Air returns from an air shower's chamber through a grille in a removable cover, with a coarse filter behind it. The gasket stops air slipping round the cover's edge past that filter. Positions are in mm from the cover's middle.

- It is stuck to the cover's back and pressed on a flat ledge. The faces stand 3.0 apart, and 2.8 at the screws.
- The ledge begins outside a rectangle of 796 x 409. The cover's folded edges leave 842 x 455 free.
- Four threaded posts, 7.1 in diameter, stand on the ledge at ±205, ±216.5. The cover may sit 2 to either side of its true place.
- Two M5 studs on the cover pass through at ±310, +216.5.
- The cover is 1 mm stainless steel sheet, 858 x 471, its edges folded back to 4 deep. Only the screws in the four posts hold it shut.
- The cover comes off monthly, and is wiped with isopropanol.
- 800 a year.

The faces are sheet metal and not quite flat, so the seal must give easily and spring back every month. Closed-cell foam does both. At 4 mm thick it is squeezed by 25% between the screws and by 30% beside them, as long as the cover stays flat. With four screws it would not, so it needs twelve, as the last paragraph shows.

I make it one closed frame, 840 x 453 mm outside and 800 x 413 mm inside. The 20 mm band stays on the ledge and 1 mm clear of the cover's folded edges, and there are no butt joints to leak.

The holes for the posts are 12 mm. That leaves about 2.4 mm round each post, so a cover that sits off centre does not drag the foam, and 4 mm of foam remains on each side. The studs move with the cover and need only 5.5 mm. A steel-rule die cuts the outline and all fourteen holes in one stroke.

With the first four screws alone, the gasket would not seal reliably at its upright sides. Soft closed-cell rubber foam presses with about 15 kPa at 25%, so each side, 453 x 20 mm, pushes with some 136 N. It would lie 205 mm beyond the nearest screws, where about 12 N bends the cover out by 1 mm, the whole squeeze. Suction of 250 Pa behind a clogged filter would add only some 24 N. So the foam has eight more 12 mm holes, at (0, ±216.5), (±410, 0) and (±410, ±216.5). I ask the cover's designer for a thumb screw at each, through a hole like those of the first four, and the ledge's designer for a threaded post at each, 7.1 in diameter. The screws are then at most 217 mm apart, and the folded edge gives only about 0.25 mm between them. That leaves 0.75 mm of squeeze there, or 19%. The price is twelve thumb screws to undo each month instead of four.

The model, in FreeCAD:

```python
"""Lower gasket."""

import FreeCAD as App
import Part
from FreeCAD import Vector

HEIGHT = 2180
ROOM_D = 860
BASE_H = 55
Y_ROOM = ROOM_D / 2
CLEAR = {3: 3.4, 4: 4.5, 5: 5.5, 6: 6.6, 8: 9}
STUD = 5  # the largest flush stud that clinches in a sheet of 1
LEDGE_W = 32
SEAMS = (BASE_H + LEDGE_W, 560, 1680, 1986, HEIGHT - LEDGE_W)  # middles of the ledge strips
COVER_GAP, SCREW_INSET, SCREW_ROW = 1, 20, (-205, 0, 205)
Y_SCREWS = Y_ROOM - SCREW_INSET
LOWER, MIDDLE, UPPER = range(3)
COVER_H = [b - a - 2 * COVER_GAP for a, b in zip(SEAMS, SEAMS[1:4])]
SIDE_SCREWS = {LOWER: 3, MIDDLE: 7, UPPER: 2}
HANGER_PITCH = 620
GASKET_T, GASKET_W, GASKET_HOLE = 4, 20, 12


def pair(pitch, at=(0, 0)):
    return [(at[0] + i * pitch / 2, at[1]) for i in (-1, 1)]


def block(size, z0, z1, r):
    """A rectangle, with corners of radius r, extruded from z0 to z1."""
    box = Part.makeBox(size[0], size[1], z1 - z0, Vector(-size[0] / 2, -size[1] / 2, z0))
    upright = [e for e in box.Edges if abs(e.CenterOfMass.z - (z0 + z1) / 2) < 1e-6]
    return box.makeFillet(r, upright)


def holes(points, d, reach=5):
    """Holes that reach so far to each side of a plane."""
    return [Part.makeCylinder(d / 2, 2 * reach, Vector(x, y, -reach)) for x, y in points]


def opening(size, r, reach=5):
    return block(size, -reach, reach, r)


def top_row(cover):
    return COVER_H[cover] / 2 + COVER_GAP - SCREW_INSET


def cover_screws(cover):
    """Screws of a cover, from its middle. The lower cover has twelve thumb screws, which keep it flat against the foam's push."""
    top = top_row(cover)
    count = SIDE_SCREWS[cover]
    sides = [(y, top * (2 * k / (count - 1) - 1)) for y in (-Y_SCREWS, Y_SCREWS) for k in range(count)]
    return sides + [(y, z) for z in (-top, top) for y in SCREW_ROW]


def cover_hangers(cover):
    return pair(HANGER_PITCH, (0, top_row(cover)))


cover = LOWER

size = Vector(2 * Y_SCREWS, COVER_H[cover] + 2 * (COVER_GAP - SCREW_INSET), 0)
part = block((size.x + GASKET_W, size.y + GASKET_W), 0, GASKET_T, r=2)
part = part.cut(opening((size.x - GASKET_W, size.y - GASKET_W), r=2))
part = part.cut(holes(cover_screws(cover), GASKET_HOLE) + holes(cover_hangers(cover), CLEAR[STUD]))

result = part
Part.show(result)
```
